- Job: top plate of a gripping foot on a climbing robot. It joins the leg above to three posts below.
- Datum: the foot's axis, at the upper face.
- Leg: a nylon bracket with a 3.5 floor lies on top. Four M3 x 8 screws come down through it on a 30 x 30 square. Below the disc 24 mm is free, down to the cover of the claw's servo, so nuts there would have to be held from the side.
- Posts: three, hexagonal, 7 across flats, tapped M4, at radius 45 and at -20, 100 and 220 degrees from the leg's outward direction. Their screws go in from above.
- Load: 22 N sideways at the hooks, 128 below the datum.
- Surroundings: dry, with sand and grit.
- Quantity: 15 a year.

Every feature lies in one plane, so a disc cut by laser does the job. Aluminium also takes the M3 threads, which save holding four nuts in the 24 mm gap below. At 3.42 mm it gives nearly seven turns, and the 8 mm screws pass right through it.

The side load makes 22 N x 128 mm = 2.8 N m. Across the triangle of posts, 67.5 mm deep, one post pulls with 42 N. It does so 24 mm outside the foot screws' circle: 42 x 24 = 1,000 N mm, which a strip 30 mm wide carries at 17 MPa. The thread sets the thickness, not the bending.

The diameter is 106 mm, which leaves 3.5 mm of rim outside the countersunk heads. The countersinks are 2.25 mm deep and leave 1.2 mm below them. A 30 mm bore takes metal out of the middle, inside the foot screws. The disc is tumbled and anodised black.

The model, in build123d:

```python
"""Claw disc. z = 0 is its lower face; the brief's datum, the upper face, is at z = 3.42."""

import math
from functools import cache
from build123d import *

M3 = 3
M4_FREE = 4.5
FOOT_SQUARE = 30
DISC_D, DISC_T, CLAW_TURN, DISC_BORE = 106, 3.42, -20, 30
CLAW_POST_R = 45
CSK_D = 9
LOW = (Align.CENTER, Align.CENTER, Align.MIN)
CUT = Mode.SUBTRACT


def sin(angle):
    return math.sin(math.radians(angle))


def cos(angle):
    return math.cos(math.radians(angle))


def polar(r, angle, across=0):
    """The point r out along that bearing, and across to its left."""
    return r * cos(angle) - across * sin(angle), r * sin(angle) + across * cos(angle)


def both(size):
    return -size / 2, size / 2


def boss(d, z0, z1, at=((0, 0),), mode=Mode.ADD):
    """Upright cylinders from z0 to z1."""
    with Locations([(x, y, min(z0, z1)) for x, y in at]):
        Cylinder(d / 2, abs(z1 - z0), align=LOW, mode=mode)


def bore(d, z0, z1, at=((0, 0),)):
    boss(d, z0, z1, at, CUT)


FOOT_HOLES = [(x, y) for x in both(FOOT_SQUARE) for y in both(FOOT_SQUARE)]
DISC_HOLES = [polar(CLAW_POST_R, CLAW_TURN + 120 * k) for k in range(3)]


@cache
def make_claw_disc():
    with BuildPart() as disc:
        boss(DISC_D, 0, DISC_T)
        bore(DISC_BORE, 0, DISC_T)
        bore(M3, 0, DISC_T, FOOT_HOLES)
        with Locations([(x, y, DISC_T) for x, y in DISC_HOLES]):
            CounterSinkHole(M4_FREE / 2, CSK_D / 2, counter_sink_angle=90)
    return disc.part


result = make_claw_disc()
```
